Below the column that houses a levitated pump's magnets, this part holds the two lower backup bearings and an axial magnet in line with the column.

- Datum: underside of the column's foot, 96 mm across; heights upward
- Column bore 62 mm; a sensor ring fills it from +10 mm
- Four M4 screws come from below through part and foot, on an 86 mm circle from 22.5°
- Two bearings, 15 x 24 x 5 mm, from -8.5 to +1.5 mm; their outer rings must be clamped
- Magnet back: 75.96 mm in diameter, at -8.5 mm. It presses on the bearings, held on a 67.5 mm circle by M4 screws at 60°, 180° and 300° and M3 at 90° and 270°
- Shaft diameter 18 mm above the bearings; its 24.6 mm nut turns from +4.5 to +9 mm
- Leads come down between 25 and 31 mm radius at -45°, 0° and 45°, and leave outward
- Upward load on the bearings 240 N
- Surrounding cavity 100 mm; 120 °C bakeout
- 1,200 a year

Everything here must share one axis, so the bearing seat, the magnet's recess and the spigot are all turned on one piece. The spigot is 61.96 mm, enters the column by 9 mm and stops 1 mm below the sensor ring. The magnet centres in a 76 mm recess, 1.5 mm deep.

The seat is 9.97 mm deep for 10 mm of bearings, so the magnet's back clamps their outer rings. Above them a 2 mm lip with a 21 mm bore takes the upward load: 240/(π × 24 × 2) = 1.6 MPa in shear. Over the lip the bore widens to 28.6 mm, 2 mm clear of the nut.

I chose 304L over aluminium for the bearings' sake. Over 100 K a 24 mm aluminium seat opens about 0.03 mm around them, and a stainless one about half that.

Three milled ways, 10 mm wide, run out through the rim, so leads can be laid in from the side. The flange is 10 mm thick and gives the magnet's screws 8.5 mm of thread.

CAD program (build123d, mm):

```python
"""Carrier. Z = 0 is its underside, 10 mm below the underside of the column's foot."""

from build123d import *

FIT = 0.04
CLEAR = {2: 2.4, 2.5: 2.9, 3: 3.4, 4: 4.5, 5: 5.5, 6: 6.6, 8: 9, 12: 13}
COLUMN_BORE = 62
FOOT_D = 96
COLUMN_BOLTS = (86, 4, 22.5)
NOTCH_STEP = 45
CARRIER_T = 10
CARRIER_SPIGOT = 9
CARRIER_LIP = 2
WAY_R = 22
WAY_W = 10
LOW_BEARING = (15, 24, 5)
NIP = 0.03  # the seat is so much shallower than the two outer rings together, which are clamped
TARGET_D = 24.6
POT_D = 76
POT_BORE = 21
PILOT_H = 1.5
POT_BOLTS = (67.5, 3, 60)
POT_SCREWS = (67.5, 2, 90)


def section(*corners):
    """Half section to revolve, from corners (diameter, z) or (diameter, z, chamfer)."""
    with BuildSketch(Plane.XZ) as sketch:
        Polygon(*[(d / 2, z) for d, z, *_ in corners], align=None)
        for d, z, size in (c for c in corners if len(c) == 3):
            chamfer(sketch.vertices().sort_by_distance((d / 2, z))[0], size)
    return sketch.sketch


def circle_of(bolts, z=0, under=False):
    d, count, start = bolts
    return [Pos(Z=z) * place * Rot(X=180 * under) for place in PolarLocations(d / 2, count, start).local_locations]


top, spigot, seat = CARRIER_T + CARRIER_SPIGOT, COLUMN_BORE - FIT, PILOT_H + 2 * LOW_BEARING[2] - NIP
with BuildPart() as carrier:
    revolve(section((LOW_BEARING[1], PILOT_H), (POT_D, PILOT_H), (POT_D, 0), (FOOT_D, 0), (FOOT_D, CARRIER_T), (spigot, CARRIER_T),
                    (spigot, top), (TARGET_D + 4, top), (TARGET_D + 4, seat + CARRIER_LIP), (POT_BORE, seat + CARRIER_LIP),
                    (POT_BORE, seat), (LOW_BEARING[1], seat)))
    with BuildSketch(), PolarLocations(WAY_R + FOOT_D / 4, 3, -NOTCH_STEP, 3 * NOTCH_STEP):  # ways for the leads
        SlotOverall(FOOT_D / 2, WAY_W)
    extrude(amount=top, mode=Mode.SUBTRACT)
    with Locations(*circle_of(COLUMN_BOLTS)):
        Hole(CLEAR[4] / 2)
    with Locations(*circle_of(POT_BOLTS)):
        Hole(4 / 2)
    with Locations(*circle_of(POT_SCREWS)):
        Hole(3 / 2)

result = carrier.part
```
